The pulley turns a gearbox's 100 Nm into belt pull on a linear axis, 500 a year. One turn must move the belt by 320 mm. The belt is AT10, 50 wide, with teeth 2.5 high, and wraps half the pulley.

Datum: the pulley's mid-plane and axis. It is pressed onto a steel shaft with a 65.07 seat and driven by a key 18 wide that stands 4 mm out of a 65 mm circle. A 69 mm collar stops it at +26, and a 69 mm ring bears on it at −26. On each face sits a sheet disc, 108 across, with three holes for M4 screws on an 85 mm circle; these keep the belt on.

The whole shaft assembly has to slide through a 110 mm bore. Carton dust gets in.

320 mm a turn at 10 mm pitch means 32 teeth. Toothed bar in 6061-T6 already has them, so I saw off 52 mm, bore it and broach the keyway; no teeth are cut in our shop. Half a wrap puts 16 teeth in mesh, about 123 N each at 100 Nm.

The pulley is 100 mm across, which passes the 110 bore. Its gaps are 2.35 deep, so the belt's 2.5 mm teeth rest with their tips on the floors, and each flank has 0.15 of play.

The bore is 65, for a firm press on the 65.07 seat, with 0.5 mm lead-ins. The keyway rises 4.4, which clears the key's top by 0.4 and leaves 9.7 mm from its corners to the tooth gaps. Three M4 threads, 10 deep, are tapped in each face, and the keyway lies midway between two of them.

The model, in FreeCAD:

```python
"""Drive pulley. Its keyway faces +x."""

import math
import FreeCAD as App
import Part
from FreeCAD import Vector

PROFILE_R = 1
PITCH = {3: 0.5, 4: 0.7, 5: 0.8, 6: 1, 8: 1.25, 10: 1.5, 12: 1.75, 16: 2}
LEAD_IN = 0.5
TOOTH_H = 2.5
TOOTH_TIP = 5
TOOTH_FLANK = 25
TEETH, PULLEY_D, PULLEY_W, TOOTH_GAP_DEPTH, TOOTH_PLAY = 32, 100, 52, 2.35, 0.15
BELT_R = PULLEY_D / 2 - TOOTH_GAP_DEPTH + TOOTH_H  # the belt rests with its tooth tips on the floors of the gaps
FLANGE_CIRCLE = 85
FLANGE_SCREWS = 3
FLANGE_TAP_L = 10
SEAT_D = 65
KEY_W = 18
KEY_RISE = 4.4
PORT_D = 10.2
X, Z = Vector(1, 0, 0), Vector(0, 0, 1)


def tan(degrees):
    return math.tan(math.radians(degrees))


def pos(x, y, z):
    return App.Placement(Vector(x, y, z), App.Rotation())


def rot(axis, degrees):
    return App.Placement(Vector(), App.Rotation(axis, degrees))


def tap_drill(size):
    return PORT_D if size == 12 else round(size - PITCH[size] + 0.01, 1)


def drill_depth(size, length):
    """Full-diameter depth of the hole under a blind thread."""
    return length + 2 * PITCH[size]


def tapped_hole(size, length):
    """The room of a blind thread and its drill, from z = 0 down."""
    core, depth = tap_drill(size) / 2, drill_depth(size, length)
    thread = Part.makeCylinder(size / 2, length, Vector(0, 0, -length))
    drill = Part.makeCylinder(core, depth - length, Vector(0, 0, -depth))
    point = Part.makeCone(core, 0, core * tan(31), Vector(0, 0, -depth), -Z)
    return thread.fuse([drill, point]).removeSplitter()


def mouth(diameter, size=LEAD_IN):
    """The lead-in chamfer of a bore that runs from z = 0 down."""
    return Part.makeCone(diameter / 2 - size, diameter / 2 + size, 2 * size, Vector(0, 0, -2 * size))


def tooth(play=0.0):
    """An AT10 tooth, its root on x = 0 and its tip toward -x; with play at its flanks, the gap that takes it."""
    tip, over = TOOTH_TIP / 2 + play, 1
    root = tip + (TOOTH_H + over) * tan(TOOTH_FLANK)
    corners = [(over, root), (-TOOTH_H, tip), (-TOOTH_H, -tip), (over, -root)]
    points = [Vector(x, y, 0) for x, y in corners]
    return Part.Face(Part.makePolygon(points + points[:1]))


PULLEY_FACES = [rot(X, turn) * pos(0, 0, PULLEY_W / 2) for turn in (0, 180)]


def toothed_blank():
    blank = Part.makeCylinder(PULLEY_D / 2, PULLEY_W, Vector(0, 0, -PULLEY_W / 2))
    gap = tooth(TOOTH_PLAY).extrude(Vector(0, 0, PULLEY_W))
    gap.translate(Vector(BELT_R, 0, -PULLEY_W / 2))
    blank = blank.cut([gap.rotated(Vector(), Z, i * 360 / TEETH) for i in range(TEETH)])
    upright = [e for e in blank.Edges if e.BoundBox.ZLength > PULLEY_W - 0.01]
    return blank.makeFillet(PROFILE_R / 2, upright)


def pulley(bore):
    """32 teeth AT10, tapped for a flange on each face"""
    wheel = toothed_blank().cut(Part.makeCylinder(bore / 2, PULLEY_W, Vector(0, 0, -PULLEY_W / 2)))
    lead_in, hole = mouth(bore), tapped_hole(4, FLANGE_TAP_L)
    cuts = []
    for face in PULLEY_FACES:
        cuts.append(lead_in.transformed(face.toMatrix()))
        for i in range(FLANGE_SCREWS):
            place = face * rot(Z, i * 360 / FLANGE_SCREWS) * pos(FLANGE_CIRCLE / 2, 0, 0)
            cuts.append(hole.transformed(place.toMatrix()))
    return wheel.cut(cuts)


wheel = pulley(SEAT_D).rotated(Vector(), Z, 180)
keyway = Part.makeBox(SEAT_D / 2 + KEY_RISE, KEY_W, PULLEY_W, Vector(0, -KEY_W / 2, -PULLEY_W / 2))

result = wheel.cut(keyway)
Part.show(result)
```
